In a rotary table's gear drive, this part holds the worm and its bearings in a bored casting, and sets the tooth backlash.

Positions run along the bore from the plane through the wheel's axis, positive toward the open end.
- Bore: 70 mm, open at 167 in a flat face with four M6 threads on an 86 mm circle; blind at -145.
- Wheel: 231 mm across, axis square to the bore and 135 mm from it. Its midplane, where the worm's axis belongs, lies 2 mm beside the bore's axis.
- Worm: 54 mm over the thread, entering from the open end.
- Bearings: needle, 29 mm outside, -82 to -62; two taper rollers, 58 mm outside, 123 to 157, with a 5 mm backing ring inside them and an M62×1.5 nut from 166 outward. The nut's spigot reaches in to the rollers with an O-ring in the 58 mm bore, and the nut holds a shaft seal on the worm.
- Thrust: 3.8 kN either way.
- Backlash: 0.12 mm as cut, 20° flanks; adjustable from outside, with 0.25 mm for wear.
- Removable with the wheel in place; oil must stay in.
- Yearly number: 100.

I make it an eccentric sleeve, so that turning it sets the backlash without shims. Its bores lie 2 mm off its outside. Four slots in the flange allow 15° each way, which moves the worm 2 × sin 15° = 0.52 mm toward the wheel. That closes 2 × 0.52 × tan 20° = 0.38 mm: the 0.12 as cut and 0.26 for wear. Two 6 mm holes in the flange take a pin spanner.

A window 118 mm long lets the wheel reach the worm. Beyond it the far end is cut flat 18 mm from the worm's axis, so that, set to the middle of its slots, the sleeve draws out past the wheel's rim at 19.5 mm while the worm is unscrewed from the teeth.

The worm's thread needs a 54.5 mm way. This leaves a narrow shoulder for the backing ring, loaded inside the ring's 0.4 mm chamfer with 3,800 N / 228 mm² = 17 MPa, which grey iron carries easily. An O-ring groove on the outside keeps the oil in.

The sleeve is sand cast round a core, with its window. The outside is turned first. Then an eccentric fixture holds the sleeve by it, and the bores are turned off centre, each bearing seat from its own end.

The part in build123d (millimetres):

```python
"""Worm carrier. An eccentric sleeve: turned in its seat, it sets the backlash."""

from math import cos, radians, sin, tan
from build123d import *

HALF_W = 167  # the face in which the bore opens
SLIP, TIGHT = 0.03, 0.03  # clearance of a pilot and interference of a bearing seat, on the diameter
BREAK, LEAD_IN = 0.5, 1.5  # chamfers on cut edges, and where a seal or bearing enters
CORE_R = 8  # fillet in the window's corners
GROOVE_W = 4
GROOVE_DEEP = 2.4
MODULE = 3
CENTRES = 135
WORM_D = 48
WORM_TIP = WORM_D / 2 + MODULE
WHEEL_RIM = 115.5
WORM_BEARING, WORM_NEAR = (32, 58, 17), 140  # taper rollers 320/32, face to face, and where their cones meet
NEEDLE_BEARING = (17, 29, 20)
WORM_FAR = -62
NEEDLE_SHOULDER = 25
NEEDLE_BORE = NEEDLE_BEARING[1] - TIGHT / 2
INNER_CUP, NEAR_CUP, WORM_START = WORM_NEAR - WORM_BEARING[2], WORM_NEAR + WORM_BEARING[2], WORM_FAR - NEEDLE_BEARING[2] - 1
THRUST_RING, WORM_WAY = (48, 5), 2 * WORM_TIP + 0.5  # the ring backs the inner cup on a shoulder that the worm's thread passes
CARRIER_D, ECCENTRIC, CARRIER_FLANGE, CARRIER_CIRCLE, CARRIER_RING, CARRIER_T = 70, 2, 100, 86, 108, 10
CARRIER_CORE = (57, -48, 98)
CARRIER_SLOT = 30
CARRIER_WINDOW = (12, 59, 25, 30)  # floor, half length, and from where and by how many degrees its ends flare round the wheel
CARRIER_FLAT = CENTRES - WHEEL_RIM - 1.5  # beyond the window
NUT_THREAD = (62, 1.5)
NUT_SPIGOT = 9
NUT_TAKE_UP = 1
NUT_RELIEF = 3
NUT_FLOOR, CARRIER_SHOULDER = NEAR_CUP + NUT_SPIGOT - NUT_TAKE_UP, INNER_CUP - THRUST_RING[1]
CARRIER_END, CARRIER_TOP = WORM_START - 2, HALF_W + CARRIER_T
CLEAR = {3: 3.4, 4: 4.5, 5: 5.5, 6: 6.6, 8: 9, 10: 11, 12: 13.5, 16: 17.5}
FRONT = (0, -1, 0)
REAR = (0, 1, 0)
RIGHT = (1, 0, 0)
UNDER = (Align.CENTER, Align.CENTER, Align.MAX)


def spot(x, y, z, out, across=None):
    return Location(Plane((x, y, z), x_dir=across or (REAR if out[0] else RIGHT), z_dir=out))


def polar(r, angle):
    return r * cos(radians(angle)), r * sin(radians(angle))


def circle(d, count, z=0, start=0):
    return [Pos(*polar(d / 2, start + 360 * k / count), z) for k in range(count)]


def within(frames, places):
    return [f * p for f in frames for p in places]


NUT_LOCK = spot(0, ECCENTRIC - CARRIER_FLANGE / 2, HALF_W + CARRIER_T / 2, FRONT)  # a set screw that locks the bearings' nut
TURNING_HOLES = within([Pos(0, ECCENTRIC, CARRIER_TOP)], circle(CARRIER_CIRCLE, 2))  # a pin spanner turns the carrier by these


def turned(*points, mode=Mode.ADD):
    """A profile of (radius, z), revolved about z; a third number chamfers that corner."""
    with BuildSketch(Plane.XZ) as profile:
        Polygon(*(p[:2] for p in points), align=None)
        for r, z, size in (p for p in points if len(p) > 2 and p[2]):
            chamfer(profile.vertices().sort_by_distance((r, z))[0], size)
    revolve(profile.sketch, Axis.Z, mode=mode)


def ring(bore, outside, z0, z1, mode=Mode.ADD, edge=0):
    turned((bore / 2, z0, edge), (outside / 2, z0, edge), (outside / 2, z1, edge), (bore / 2, z1, edge), mode=mode)


def o_ring_groove(d, z, inside=False, width=GROOVE_W, deep=GROOVE_DEEP):
    ring(*((d - 1, d + 2 * deep) if inside else (d - 2 * deep, d + 1)), z - width / 2, z + width / 2, Mode.SUBTRACT)


def outline(points, radius=0):
    with BuildSketch() as shape:
        Polygon(*points, align=None)
        if radius:
            fillet(shape.vertices(), radius)
    return shape.sketch


def oblong(u0, u1, v0, v1, radius=0):
    return outline(corners(u0, u1, v0, v1), radius)


def along_y(shape, y0, y1, mode=Mode.ADD):
    """A sketch in (x, z), from y0 to y1."""
    extrude(Plane.XZ.offset(-min(y0, y1)) * shape, abs(y1 - y0), dir=REAR, mode=mode)


def corners(u0, u1, v0, v1):
    (u0, u1), (v0, v1) = sorted((u0, u1)), sorted((v0, v1))
    return [(u0, v0), (u1, v0), (u1, v1), (u0, v1)]


def drill(places, d, depth):
    with Locations(*places):
        Cylinder(d / 2, depth, align=UNDER, mode=Mode.SUBTRACT)


def carrier_sleeve():
    body, flange = (CARRIER_D - SLIP) / 2, CARRIER_FLANGE / 2
    with BuildPart() as sleeve:
        turned((0, CARRIER_END), (body, CARRIER_END, LEAD_IN), (body, HALF_W), (flange, HALF_W, BREAK), (flange, CARRIER_TOP, BREAK), (0, CARRIER_TOP))
        o_ring_groove(CARRIER_D, CARRIER_RING)
        with BuildSketch(Plane.XY.offset(HALF_W)):
            for k in range(4):
                SlotArc(Edge.make_circle(CARRIER_CIRCLE / 2, start_angle=45 + 90 * k - CARRIER_SLOT / 2, end_angle=45 + 90 * k + CARRIER_SLOT / 2), CLEAR[6])
        extrude(amount=CARRIER_T, mode=Mode.SUBTRACT)
    return Pos(0, ECCENTRIC) * sleeve.part


def carrier_window(grow=0):
    """Where the wheel reaches the worm; in (x, z)."""
    floor, half, knee, flare = CARRIER_WINDOW
    end = [(floor - grow, half + grow), (knee, half + grow), (CARRIER_D, half + grow + (CARRIER_D - knee) * tan(radians(flare)))]
    return outline([(x, -z) for x, z in end] + end[::-1], CORE_R)


seat, nut, needle, shoulder, way = WORM_BEARING[1] / 2, NUT_THREAD[0] / 2, NEEDLE_BORE / 2, NEEDLE_SHOULDER / 2, WORM_WAY / 2
core, core_from, core_to = CARRIER_CORE
with BuildPart() as carrier:
    add(carrier_sleeve())
    turned((0, CARRIER_END), (needle + BREAK, CARRIER_END), (needle, CARRIER_END + LEAD_IN), (needle, WORM_FAR), (shoulder, WORM_FAR),
           (shoulder, core_from - (core / 2 - shoulder) / 2), (core / 2, core_from, 3), (core / 2, core_to), (way, core_to + core / 2 - way),
           (way, CARRIER_SHOULDER), (seat, CARRIER_SHOULDER), (seat, NUT_FLOOR - LEAD_IN), (seat + 0.6, NUT_FLOOR), (nut, NUT_FLOOR), (nut, CARRIER_TOP),
           (0, CARRIER_TOP), mode=Mode.SUBTRACT)
    ring(2 * nut - 1, 2 * nut + 0.5, NUT_FLOOR, NUT_FLOOR + NUT_RELIEF, Mode.SUBTRACT)
    along_y(carrier_window(), -CARRIER_D, CARRIER_D, Mode.SUBTRACT)
    along_y(oblong(CARRIER_FLAT, CARRIER_D, CARRIER_END, 0), -CARRIER_D, CARRIER_D, Mode.SUBTRACT)
    drill([NUT_LOCK], 5, CARRIER_FLANGE / 2 - seat)
    drill(TURNING_HOLES, 6, CARRIER_T)

result = carrier.part
```
